A four-pole, 50 Hz motor of 550 W needs a stator core that carries 2.1 mWb of flux a pole to a rotor 74.4 mm across and 65 mm long, with 0.3 mm of air all round. Its winding has 24 bundles of 128 wires, each wire 0.6 mm thick, with a liner round every bundle. An aluminium frame with a 120 mm bore is shrunk on and later warms by 60 K; the core must not turn in it under 3.8 N m, and a 4 mm pin, 30.5 mm from the core's front end, reaches through the frame to a radius of 56 mm. The yearly number is 4,000.

Alternating flux would drive eddy currents through solid steel, so the core is a stack of 130 stamped sheets, 0.5 mm thick and interlocked.

Each slot is 11 mm deep and widens from 5.6 to 8.4 mm, which gives 77 mm². The 128 wires hold 36 mm² of copper, a fill of 0.47 that leaves room for enamel and liner. Because the slots widen outward, the teeth stay about 4.5 mm wide over their whole length, and the flux in them stays even. The yoke behind the slots is 10.4 mm. It carries half a pole's flux: 1.05 mWb / (10.4 x 65 mm) = 1.55 T.

The 2.5 mm slot mouths let the wires in. The tooth tips beside them are 1 mm thick, two sheet thicknesses, so they can be stamped.

The outside is ground to 120.1 mm for the shrink fit. Warmth takes about 0.07 mm of that 0.1 mm, so the pin has a drilled hole, which ends 6.5 mm short of the slot below it.

The model, in CadQuery:

```python
"""Stator core."""

import cadquery as cq

SHRINK = 0.1
FRAME_X = 109
STATOR_D = 120
BOX_Z = 60.5
CORE_X = 139
CORE_L = 65
STATOR_BORE = 75
SLOTS = 24
SLOT = [(38.5, -2.8), (49.5, -4.2), (49.5, 4.2), (38.5, 2.8)]
STATOR_PIN, STATOR_PIN_TIP = (4, 8), 56  # diameter and length; radius

BOX_X = FRAME_X + BOX_Z

slot = (
    cq.Workplane("XY")
    .polyline(SLOT)
    .close()
    .extrude(CORE_L)
    .union(cq.Workplane("XY").center(STATOR_BORE / 2, 0).rect(4, 2.5).extrude(CORE_L))
    .val()
)
slots = (
    cq.Workplane("XY")
    .polarArray(0, 0, 360, SLOTS)
    .eachpoint(lambda loc: slot.moved(loc))
)

core = (
    cq.Workplane("XY")
    .circle((STATOR_D + SHRINK) / 2)
    .circle(STATOR_BORE / 2)
    .extrude(CORE_L)
    .cut(slots)
)

# drilled with the frame once it is shrunk in
diameter, depth = STATOR_PIN
pin_hole = (
    cq.Workplane("XZ", origin=(0, STATOR_PIN_TIP, BOX_X - CORE_X))
    .circle(diameter / 2)
    .extrude(-depth)
)

result = core.cut(pin_hole)
```
